The turning head of our engine stand needs a bearing housing on top of the post.

All positions are from the middle of the post, along the turning axis. The post's top is 82.6 mm long fore and aft and is coped for a 70 mm round. The head's spindle is a steel tube of 57.15 mm, greased and turned by hand. In front it ends in a plate, with a 4 mm weld fillet in the corner.

A 12 mm lock pin passes upright through housing and spindle, 20 mm behind the middle. The head has end play, and the pin moves with it, 0.5 mm back and 3 mm forward. The load is 6,670 N, 300 mm ahead of the housing's front end. Making cost is tight, so no rolling bearings. 3,000 a year.

A plain steel tube can be bearing and housing in one. I use S355 tube of 69.85 mm with a 5.6 mm wall. Its 58.65 mm bore leaves 1.5 mm of play for weld distortion and grease.

Length decides how hard the head is to turn. At 146 mm, less a 4 mm chamfer, the end forces are 14 and 21 kN; with friction of 0.1 that makes about 100 N m. A housing only as long as the post would need about 167 N m.

The 4 mm chamfer inside the front end clears the spindle's weld fillet. Slots on top and below, 12.5 mm wide and 17.5 mm long, let the lock pin follow the head's end play while holding it closely against turning. Their middle lies 18.5 mm behind the post's middle, so the pin has room both ways.

The tube is sawn, faced and chamfered on a lathe, and then the slots are milled.

The model, in OpenSCAD:

```openscad
// Sleeve. z runs from the front end to the rear.

$fn = 96;

PIN_HOLE = 12.5;
POST_Y = 20;
SLEEVE_D = 69.85;
SLEEVE_WALL = 5.6;
SLEEVE_L = 146;  // its bare bore is greased before the spindle goes in
SLEEVE_Y = POST_Y + SLEEVE_L / 2;  // front end
SLEEVE_MOUTH = 4;  // chamfer that clears the spindle's 4 mm fillet weld
INDEX_Y = 0;
PIN_SLOT_Y = INDEX_Y + 1.5;
PIN_SLOT_L = 5;  // the sleeve's pin slots take the head's end play

module sleeve() {
    outer_r = SLEEVE_D / 2;
    bore_r = outer_r - SLEEVE_WALL;

    rotate_extrude()
        polygon([
            [bore_r + SLEEVE_MOUTH, 0],
            [outer_r, 0],
            [outer_r, SLEEVE_L],
            [bore_r, SLEEVE_L],
            [bore_r, SLEEVE_MOUTH]
        ]);
}

module pin_slots() {
    translate([0, 0, SLEEVE_Y - PIN_SLOT_Y])
        hull()
            for (z = [-PIN_SLOT_L / 2, PIN_SLOT_L / 2])
                translate([0, 0, z])
                    rotate([90, 0, 0])
                        cylinder(d = PIN_HOLE, h = 2 * SLEEVE_D, center = true);
}

difference() {
    sleeve();
    pin_slots();
}
```
